Each wheel of a small robot has a gear motor that turns an axle in a separate bearing block. This part joins motor to block and keeps their axes in line. All positions are from the common axis.
- Motor: 36 mm diameter, with a 22 mm boss 2.5 mm high and four M3 threads, 7 mm deep, on a 28 mm circle at 45°.
- Block: a 36 mm bore, 6 mm deep, and four M4 threads at the corners of a 34 mm square.
- A 16 mm coupling turns on the axis, starting 8 mm from the motor's face.
- Frame: the undersides of its rails lie 22.5 mm above the axis, and the part may not rise past them.
- Torque reaches 4.5 N m in both directions, and the motor's 0.41 kg hangs on the part.
- The motor must come off without disturbing the axle.
- Yearly need: four.

Screws in clearance holes can't centre anything, so two round fits do it. The motor's 22 mm boss enters a 22.02 mm bore. A 35.98 mm spigot, 2 mm high, enters the block's 36 mm bore. I mill spigot and bore in one set-up from 6061, which keeps them concentric, and face the back in a second.

The plate is 45 × 48 mm and 4 mm thick. The M3 heads stand on the spigot inside the block's bore: 2 mm of spigot and 3 mm of head leave 1 mm of its 6 mm depth. The M4 heads sit on the motor's side, 24 mm from the axis, so a 7 mm head clears the motor by 2.5 mm and can be undone with the motor in place. At 4.5 N m each M4 screw sees 4.5 / (4 × 0.024) = 47 N.

The model, in CadQuery:

```python
"""Motor bracket. The motor's face is z = 0, z points to the block and x down."""

import cadquery as cq

LEAD = 0.3  # lead-in on turned edges and seats
CLEAR = {2: 2.4, 2.5: 2.9, 3: 3.4, 4: 4.5, 5: 5.5}  # ISO 273 clearance holes
SLIDING = 0.02
RAIL = 20
FRAME_TOP = 125
TYRE_D = 165
AXLE_Z = TYRE_D / 2
DRIVE_BOSS = 22
DRIVE_PCD = 28
MOUNT_T = 4
MOUNT_PILOT = 36
MOUNT_PILOT_L = 2
MOUNT_SCREWS = 34
AXLE_DROP = FRAME_TOP - RAIL - AXLE_Z
BLOCK_H = 2 * AXLE_DROP
BLOCK_W = 48
BLOCK_R = 2

top = MOUNT_T + MOUNT_PILOT_L
bracket = (
    cq.Workplane("XY")
    .box(BLOCK_H, BLOCK_W, MOUNT_T, centered=(True, True, False))
    .edges("|Z")
    .fillet(BLOCK_R)
)
bracket = bracket.union(cq.Workplane("XY").circle((MOUNT_PILOT - SLIDING) / 2).extrude(top))
bracket = (
    bracket.faces(">Z")
    .workplane(origin=(0, 0, top))
    .hole(DRIVE_BOSS + SLIDING)
    .faces("<Z")
    .edges(cq.selectors.RadiusNthSelector(-1))
    .chamfer(LEAD)
)
bracket = (
    bracket.faces(">Z")
    .workplane(origin=(0, 0, top))
    .polarArray(DRIVE_PCD / 2, 45, 360, 4)
    .hole(CLEAR[3])
    .faces(">Z")
    .workplane(origin=(0, 0, top))
    .rarray(MOUNT_SCREWS, MOUNT_SCREWS, 2, 2)
    .hole(CLEAR[4])
)

result = bracket
```
